Where a 25.4 mm chromed piston rod leaves an air cylinder, this piece guides it, keeps 6 bar in and weld dust out, and lines the cylinder up with the clamp's head. The datum is the joint face between cylinder block and head. The block has a 38.1 mm through hole with a counterbore, 58 mm across and 5 mm deep, at the joint, and air enters the hole 28.6 mm below the datum; the head has a recess 57.15 mm across and 5 mm deep. Block and head must meet face to face. Bought seals are a rod U-cup (25.4 × 31.75 × 4.8 mm), a wiper for a 34.8 mm groove and a 35 × 2 mm O-ring. The toggle's side load is carried elsewhere. Production is 2,000 clamps a year.

Phosphor bronze runs well against chrome, so the guide needs no separate liner. All of it is turned from bar, with the grooves and bore in one chucking so that they run true.

The body is 38.05 mm in diameter and 17 mm long, and ends 22 mm below the joint, clear of the air inlet. The flange is 56.9 mm across and 9.9 mm thick. It sits 5 mm in the block and 4.9 mm in the head, and the 0.1 mm left over lets their faces meet. The body fits the block's hole and the flange fits the head's recess, so the gland centres one on the other. Trapped there, it needs no screws against the air's push of 633 mm² × 0.6 MPa = 380 N.

The bore is 25.5 mm, 0.1 mm over the rod. The U-cup's groove is near the pressure end and the wiper's at the outer end, where a 28.8 mm throat leaves the wiper's lip free. The O-ring's groove has a 35 mm root, which squeezes the ring by 22%.

CAD program (CadQuery, mm):

```python
"""Gland. Z = 0 is the body's pressure end and +Z points to the head; the joint face is at Z = 22."""

import cadquery as cq

BREAK = 0.5
POCKET_D = 38.1
ROD_D = 25.4
GLAND_D, GLAND_L, GLAND_BORE = POCKET_D - 0.05, 17, 25.5
PILOT_D = 57.15
PILOT_DEPTH = 5
FLANGE_D, FLANGE_L = PILOT_D - 0.25, 2 * PILOT_DEPTH - 0.1
GLAND_GROOVE, ROD_CUP_GROOVE, WIPER_GROOVE = (35, 12, 2.65), (31.75, 3, 5.5), (34.8, 19.9, 5.15)
WIPER_THROAT = 28.8  # leaves the wiper's lip in the open


def groove(root, start, width, mouth):
    return (
        cq.Workplane("XY", origin=(0, 0, start))
        .circle(max(root, mouth) / 2)
        .circle(min(root, mouth) / 2)
        .extrude(width)
    )


flange = cq.Workplane("XY", origin=(0, 0, GLAND_L)).circle(FLANGE_D / 2).extrude(FLANGE_L)
bore = cq.Workplane("XY").circle(GLAND_BORE / 2).extrude(GLAND_L + FLANGE_L)
throat = cq.Workplane("XY", origin=(0, 0, WIPER_GROOVE[1])).circle(WIPER_THROAT / 2).extrude(FLANGE_L)

gland = (
    cq.Workplane("XY")
    .circle(GLAND_D / 2)
    .extrude(GLAND_L)
    .union(flange)
    .cut(bore)
    .cut(throat)
    .faces("<Z or >Z")
    .edges()
    .chamfer(BREAK)
    .cut(groove(*GLAND_GROOVE, POCKET_D))
)
for sizes in (ROD_CUP_GROOVE, WIPER_GROOVE):
    gland = gland.cut(groove(*sizes, ROD_D))

result = gland
```
